- Purpose: close the gap between a small metal body and the flat seat it sinks onto, and cushion the landing.
- Datum: the body's lower face, on the axis.
- Holder: a groove in that face, 12 mm inner diameter, 2.3 mm wide, 2.5 mm deep. The seal is pushed in by hand, stays by its own grip and must seal there too.
- Seat: smooth and flat, from 8 to 24 mm diameter. The body must stay at least 0.8 mm above it.
- Closing force: 0.13 to 0.18 N; then helium at up to 20 mbar from outside, vacuum inside.
- Tilt of the body: up to 3.3 mrad.
- Air in the groove's corners must escape to the outside.
- Surroundings: traces of chlorine and hydrogen bromide; 15 to 80 °C, bake at 120 °C.
- 2,000 a year.

A solid ring would need newtons to seal, and less than 0.2 N is available. So the sealing part is a lip that turns on a hinge 0.3 mm thick. It flares outward, at 15° to the seat, and ends in an edge 14.5 mm across, 1.3 mm proud of the body, and the outside helium presses it on. Tilt lifts one side by 7.25 × 0.0033 = 0.024 mm. Weight should bend the lip about 0.1 mm, an estimate to be tested.

The foot is 2.6 mm wide and rounded. The 2.3 mm groove squeezes it by 12%, which holds it and seals it on the inner wall. Three channels, 1 mm wide and 0.35 mm deep, run across its back and along its outside to release air.

FKM withstands the bake. The ring is compression moulded, with a 0.25 mm radius at the root of the V, where the hinge flexes.

CAD program (FreeCAD, mm):

```python
"""Lip seal. At its free size. Origin on the body's lower face, z pointing down to the seat."""

from math import acos, cos, degrees, radians, sin, tan
import FreeCAD as App
import Part
from FreeCAD import Vector

GROOVE_ID = 12
GROOVE_W = 2.3
GROOVE_DEPTH = 2.5
LIP_D = 14.5
LIP_PROUD = 1.3  # from the body's lower face to the sealing edge
LIP_RIM = 0.85  # height of the lip at that edge
LIP_ANGLE = 15  # to the seat
HINGE_T = 0.3
HINGE_R = 0.25  # at the root of the V
FOOT_W, FOOT_H = 2.6, 2.2  # squeezed 12% between the groove's walls, and seals on the inner one
FOOT_VENTS = 3  # down the foot's outside and across its back
VENT_W, VENT_DEPTH = 1, 0.35  # channels that let the air out of the groove's corners
GROOVE_R = (GROOVE_ID + GROOVE_W) / 2
SEAL_BORE_R = GROOVE_R - FOOT_W / 2
FOOT_Z = FOOT_H / 2 - GROOVE_DEPTH
HEEL_Z = LIP_PROUD - (LIP_D / 2 - SEAL_BORE_R) * tan(radians(LIP_ANGLE))


def on_circle(centre, radius, angle):
    a = radians(angle)
    return centre + Vector(radius * cos(a), 0, radius * sin(a))


def arc(centre, radius, start, end):
    points = [on_circle(centre, radius, a) for a in (start, (start + end) / 2, end)]
    return Part.Arc(*points).toShape()


def line(start, end):
    return Part.LineSegment(start, end).toShape()


# Foot, hinge and lip, and the V between them rounded
foot_r = FOOT_H / 2
foot_in = Vector(SEAL_BORE_R + foot_r, 0, FOOT_Z)
foot_out = Vector(SEAL_BORE_R + FOOT_W - foot_r, 0, FOOT_Z)

# Centres of the two roundings, and the angle at which the lower one meets the foot
round_x = SEAL_BORE_R + HINGE_T + HINGE_R
root_angle = degrees(acos((foot_in.x - round_x) / (foot_r + HINGE_R)))
low_round = Vector(round_x, 0, FOOT_Z + (foot_r + HINGE_R) * sin(radians(root_angle)))
lip_under_z = HEEL_Z - LIP_RIM + (round_x - SEAL_BORE_R) * tan(radians(LIP_ANGLE))
high_round = Vector(round_x, 0, lip_under_z - HINGE_R / cos(radians(LIP_ANGLE)))

lip = Part.makePolygon([
    on_circle(foot_in, foot_r, 180),
    Vector(SEAL_BORE_R, 0, HEEL_Z),
    Vector(LIP_D / 2, 0, LIP_PROUD),
    Vector(LIP_D / 2, 0, LIP_PROUD - LIP_RIM),
    on_circle(high_round, HINGE_R, 90 + LIP_ANGLE),
])
section = Part.Wire(lip.Edges + [
    arc(high_round, HINGE_R, 90 + LIP_ANGLE, 180),
    line(on_circle(high_round, HINGE_R, 180), on_circle(low_round, HINGE_R, 180)),
    arc(low_round, HINGE_R, 180, 360 - root_angle),
    arc(foot_in, foot_r, 180 - root_angle, 90),
    line(on_circle(foot_in, foot_r, 90), on_circle(foot_out, foot_r, 90)),
    arc(foot_out, foot_r, 90, -90),
    line(on_circle(foot_out, foot_r, -90), on_circle(foot_in, foot_r, -90)),
    arc(foot_in, foot_r, 270, 180),
])
seal = Part.Face(section).revolve(Vector(0, 0, 0), Vector(0, 0, 1), 360)

# Vents
vents = []
for i in range(FOOT_VENTS):
    for x, z in (
        (SEAL_BORE_R + FOOT_W - VENT_DEPTH, -GROOVE_DEPTH),
        (SEAL_BORE_R, -GROOVE_DEPTH - FOOT_H + VENT_DEPTH),
    ):
        vent = Part.makeBox(FOOT_W, VENT_W, FOOT_H, Vector(x, -VENT_W / 2, z))
        vents.append(vent.rotated(Vector(0, 0, 0), Vector(0, 0, 1), i * 360 / FOOT_VENTS))

result = seal.cut(vents).removeSplitter()
Part.show(result)
```
